- A robot backs onto its charging dock several times a day; this piece meets the dock's upper pin.
- The pin is sprung, 4 mm across, and carries 4 A at 29.4 V. The robot may stand 25 mm to either side of it.
- Datum: the face of an insulating plate, on the robot's centreline. The plate is 8 mm thick, with screw holes 22 mm to either side; screws come from behind, and one also carries the current.
- The outside of the robot's plastic skin lies 10.6 mm in front of that face. The contact reaches through a slot in it and should stand slightly proud.
- Room: the slot is 67 mm long and 7.6 mm high.
- Wiped with damp cloths. 600 a year.

Brass C360 conducts well enough for 4 A, resists damp cloths and cuts freely. A sawn length of 12 x 6 mm flat bar is already the finished shape.

The length follows from parking. At 25 mm off centre the 4 mm pin's far edge is 27 mm out, and a 64 mm bar reaches 32 mm. The height of 6 mm covers the pin with 1 mm to spare above and below.

Standing 12 mm off the plate, the bar's face is 1.4 mm proud of the skin, so the pin touches metal first.

Both M3 threads come from behind, to keep the face smooth for the sliding pin. They are 7 mm deep. With the drill's run-out and point the holes reach 9.75 mm, which leaves 2.25 mm of brass under the face for wear.

The model, in build123d:

```python
"""Upper charging contact."""

import math
from build123d import *

SIDES = (-1, 1)
UP = (Align.CENTER, Align.CENTER, Align.MIN)
PITCH = {3: 0.5, 4: 0.7, 5: 0.8, 6: 1, 8: 1.25, 10: 1.5}
TAP_DRILL = {3: 2.5, 4: 3.3, 5: 4.2, 6: 5, 8: 6.8, 10: 8.5}


def tan(degrees):
    return math.tan(math.radians(degrees))


CONTACT_L = (64, 62)
CONTACT_H = 6
CONTACT_DEEP = 12
CONTACT_SCREW_X = 22
CONTACT_THREAD = 7
FLIP = Rot(180, 0, 0)


def blind_thread(d, depth):
    """A tapped hole from z = 0 down, with its drilled run-out and the drill's point, as a solid to take away."""
    r, drilled = TAP_DRILL[d] / 2, depth + 4 * PITCH[d]
    with BuildPart() as hole:
        with BuildSketch(Plane.XZ):
            Polygon((0, 0), (d / 2, 0), (d / 2, -depth), (r, -depth), (r, -drilled), (0, -drilled - r * tan(31)), align=None)
        revolve(axis=Axis.Z)
    return hole.part


length = CONTACT_L[0]

with BuildPart() as bar:
    Box(length, CONTACT_H, CONTACT_DEEP, align=UP)
    with Locations(*[Pos(i * CONTACT_SCREW_X, 0) * FLIP for i in SIDES]):
        add(blind_thread(3, CONTACT_THREAD), mode=Mode.SUBTRACT)

result = bar.part
```
